The rear of a gauge's aluminium sleeve has to be closed, and the opening round its cable plug framed, by one part that goes on without tools. The datum is the sleeve's rear edge, on the axis. The sleeve is 31.5 x 20.5 mm, from 9.3 mm above to 11.2 mm below, with a 1.3 mm wall. Inside its crown and belly are catch grooves 0.6 mm deep and 2 mm long, whose rear walls lie 12.8 mm ahead of the edge. The plug, 15.6 mm wide and 16.6 mm long, is centred 7 mm ahead, with its top 10.4 mm up, in a notch 16 mm wide that starts 15.6 mm ahead. A 1.1 mm adjusting pin enters from above, 18.7 mm ahead, through a 5 x 3 mm slot in the sleeve. The board's end stands 2 mm out behind. The board carries the plug, and both slide into the sleeve from the rear with this part already set over the plug. A rearward cable pull of 50 N arrives through the plug. There is room for 23 mm behind the edge and up to 13.8 mm above the axis. Make 20,000 a year.

Snap hooks save screws, and glass-filled PA6 gives them strength with enough stretch to snap in. At this volume a mould pays: it parts on the widest line, and one slide forms the inside and the hooks' backs.

- **Hooks:** two at the crown's sides, 3.6 mm wide, and one in the belly, 6 mm wide. All are 15 mm long and about 1.3 mm thick at the root. Their barbs overlap the sleeve's wall by 0.5 mm and keep 0.2 mm of end play. Strain going in is an estimated 1.1%. The crown hooks' root corners are the weak spot under the cable pull and need a pull test.
- **Surround:** 34 x 20.5 mm, rising 2 mm over the crown. It covers the notch and the pin's slot, and its window leaves about 0.1 mm round the plug.
- **Pinhole:** 1.5 mm, so the pin passes but a finger can't press the switch.
- **Dome:** 14 mm deep and hollow, which clears the board's end.

The model, in FreeCAD:

```python
"""Cap."""

import FreeCAD as App
import Part
from FreeCAD import Vector
from math import pi, radians, sin, cos, tan

DRAFT = 0.6
PLAY = 0.1  # a side, round moulded pieces
EDGE = 0.3
WIDTH, CROWN, BELLY = 31.5, 9.3, -11.2
LOBE_R, LOBE_Z = 4, 2.5
LOBE = Vector(WIDTH / 2 - LOBE_R, 0, LOBE_Z)
SLEEVE_Y, SLEEVE_L, WALL = 15, 52, 1.3
CAP_Y = SLEEVE_Y + SLEEVE_L
NOTCH_W = 16
DOME_L, DOME_DRAFT = 14, 0.02
CAP_WALL = 2.7
PLUG_Y = 60
SURROUND_W, SURROUND_L, SURROUND_Z = 20.5, 34, 11.3
WINDOW_W, WINDOW_L, WINDOW_R = 18, 18.5, 1.5
PINHOLE_D, PINHOLE_Y = 1.5, 48.3
HOOK_L, CATCH, BARB = 15, 13, 0.5  # three snap hooks; blades slid along the wall from the sleeve's front end lift them
CROWN_HOOK, BELLY_HOOK = (10.6, 14.2), (-3, 3)  # their sides
PLUG_Z, MOUTH_W, MOUTH_L, PLUG_WALL, PLUG_R = 10.4, 14, 15, 0.8, 1.1
PLUG_W, PLUG_L = MOUTH_W + 2 * PLUG_WALL, MOUTH_L + 2 * PLUG_WALL


def arc_of(z):
    """Centre and radius of the arc through the crown or the belly that touches both lobes."""
    rise = abs(z - LOBE_Z)
    radius = (LOBE.x**2 + rise**2 - LOBE_R**2) / (2 * (rise - LOBE_R))
    return Vector(0, 0, z - radius if z > 0 else z + radius), radius


def on_arc(z, inset):
    """The point of that arc, set in from the skin, where it meets the right lobe."""
    centre, radius = arc_of(z)
    return centre + (LOBE - centre).normalize() * (radius - inset)


def oval(inset=0):
    """The housing's section, set in from its skin."""
    a, b = on_arc(CROWN, inset), on_arc(BELLY, inset)
    a_left, b_left = Vector(-a.x, 0, a.z), Vector(-b.x, 0, b.z)
    return Part.Wire([
        Part.Arc(a, Vector(0, 0, CROWN - inset), a_left).toShape(),
        Part.Arc(a_left, Vector(inset - WIDTH / 2, 0, LOBE_Z), b_left).toShape(),
        Part.Arc(b_left, Vector(0, 0, BELLY + inset), b).toShape(),
        Part.Arc(b, Vector(WIDTH / 2 - inset, 0, LOBE_Z), a).toShape(),
    ])


def oval_taper(y0, inset0, y1, inset1):
    sections = [oval(inset).translated(Vector(0, y, 0)) for y, inset in ((y0, inset0), (y1, inset1))]
    return Part.makeLoft(sections, True, True)


def dome(inset):
    """The oval, shrinking toward the middle of its widest line along a quarter ellipse."""
    sections = []
    for angle in (0, 12, 24, 36, 48, 60, 70, 80, 87):
        across, along = cos(radians(angle)), sin(radians(angle))
        section = oval(inset).scaled(across * (1 - DOME_DRAFT * along), Vector(0, 0, LOBE_Z))
        sections.append(section.translated(Vector(0, (DOME_L - inset) * along, 0)))
    return Part.makeLoft(sections, True, False, False, 8)


def slot(width, length, z):
    """A slot along the axis, about the plug's middle."""
    r = width / 2
    y0 = PLUG_Y - CAP_Y - length / 2 + r
    y1 = PLUG_Y - CAP_Y + length / 2 - r
    return Part.Wire([
        Part.LineSegment(Vector(r, y0, z), Vector(r, y1, z)).toShape(),
        Part.Arc(Vector(r, y1, z), Vector(0, y1 + r, z), Vector(-r, y1, z)).toShape(),
        Part.LineSegment(Vector(-r, y1, z), Vector(-r, y0, z)).toShape(),
        Part.Arc(Vector(-r, y0, z), Vector(0, y0 - r, z), Vector(r, y0, z)).toShape(),
    ])


def rounded_rectangle(width, length, radius, z):
    """A rectangle with round corners, about the plug's middle."""
    x, y = width / 2 - radius, length / 2 - radius
    corners = []
    for i, (cx, cy) in enumerate(((x, y), (-x, y), (-x, -y), (x, -y))):
        circle = Part.Circle(Vector(cx, PLUG_Y - CAP_Y + cy, z), Vector(0, 0, 1), radius)
        corners.append(Part.Arc(circle, i * pi / 2, (i + 1) * pi / 2))
    edges = []
    for corner, following in zip(corners, corners[1:] + corners[:1]):
        edges.append(corner.toShape())
        edges.append(Part.LineSegment(corner.EndPoint, following.StartPoint).toShape())
    return Part.Wire(edges)


def tapered_pocket(width, length, radius, depth, draft):
    """A rounded rectangle sunk from the top of the surround, narrowing downward."""
    inset = depth * tan(radians(draft))
    top = rounded_rectangle(width, length, radius, SURROUND_Z)
    bottom = rounded_rectangle(width - 2 * inset, length - 2 * inset, radius - inset, SURROUND_Z - depth)
    return Part.makeLoft([top, bottom], True, True)


def saddle():
    # What lies under the surround: the sleeve's crown, with draft for the slide
    radius = arc_of(CROWN)[1]
    shape = Part.makeCylinder(radius, 4 * SURROUND_L, Vector(0, 2 * SURROUND_L, -radius), Vector(0, -1, 0))
    tilt = App.Placement(Vector(0, 0, CROWN + PLAY / 2), App.Rotation(Vector(1, 0, 0), -DRAFT))
    return shape.transformed(tilt.toMatrix())


def cap_outside():
    sleeve_side = Part.makeBox(WIDTH, SURROUND_L, SURROUND_Z, Vector(-WIDTH / 2, -SURROUND_L, 0))
    under = saddle().common(sleeve_side)
    bottom = LOBE_Z + WALL
    spread = (SURROUND_Z - bottom) * tan(radians(2 * DRAFT))
    outside = Part.makeLoft([
        slot(SURROUND_W, SURROUND_L, SURROUND_Z),
        slot(SURROUND_W + 2 * spread, SURROUND_L + 2 * spread, bottom),
    ], True, True)
    rim = [e for e in outside.Edges if e.CenterOfMass.z > SURROUND_Z - 0.01]
    outside = outside.makeFillet(EDGE, rim)
    return outside.cut(under).fuse(dome(0)).removeSplitter()


def cap_room():
    notch = Part.makeCylinder(NOTCH_W / 2 + EDGE, CROWN, Vector(0, -PLAY, LOBE_Z + WALL))
    cap_side = Part.makeBox(WIDTH, SURROUND_L, SURROUND_Z, Vector(-WIDTH / 2, 0, 0))
    room = notch.common(saddle()).common(cap_side)
    return room.fuse(dome(CAP_WALL)).removeSplitter()


def cap_hooks():
    fingers = []
    narrowing = HOOK_L * tan(radians(2 * DRAFT))
    for (x0, x1), side, reach in ((CROWN_HOOK, 1, CROWN), (CROWN_HOOK, -1, CROWN), (BELLY_HOOK, 1, BELLY)):
        outline = Part.makePolygon([
            Vector(side * x0, 0, LOBE_Z),
            Vector(side * x1, 0, LOBE_Z),
            Vector(side * (x1 - narrowing), -HOOK_L, LOBE_Z),
            Vector(side * (x0 + narrowing), -HOOK_L, LOBE_Z),
            Vector(side * x0, 0, LOBE_Z),
        ])
        fingers.append(Part.Face(outline).extrude(Vector(0, 0, reach - LOBE_Z)))
    hooks = Part.Face(oval(WALL + PLAY)).extrude(Vector(0, -CATCH, 0))
    hooks = hooks.fuse(oval_taper(-CATCH, WALL - BARB, -HOOK_L, WALL + BARB))
    hooks = hooks.cut(oval_taper(0, CAP_WALL, -HOOK_L, CAP_WALL - HOOK_L * tan(radians(DRAFT))))
    return hooks.common(Part.makeCompound(fingers)).removeSplitter()


def cap_openings():
    window = tapered_pocket(WINDOW_W, WINDOW_L, WINDOW_R, SURROUND_Z - PLUG_Z, 2 * DRAFT)
    bottom = CROWN - CAP_WALL
    depth = SURROUND_Z - bottom
    plug = tapered_pocket(PLUG_W + 3 * PLAY, PLUG_L + 3 * PLAY, PLUG_R, depth, DRAFT)
    pinhole = Part.makeCone(
        PINHOLE_D / 2 - depth * tan(radians(DRAFT)), PINHOLE_D / 2, depth, Vector(0, PINHOLE_Y - CAP_Y, bottom)
    )
    return window.fuse([plug, pinhole]).removeSplitter()


cap = cap_outside()
cap = cap.cut(cap_room())
cap = cap.cut(cap_openings())
cap = cap.fuse(cap_hooks()).removeSplitter()

result = cap
Part.show(result)
```
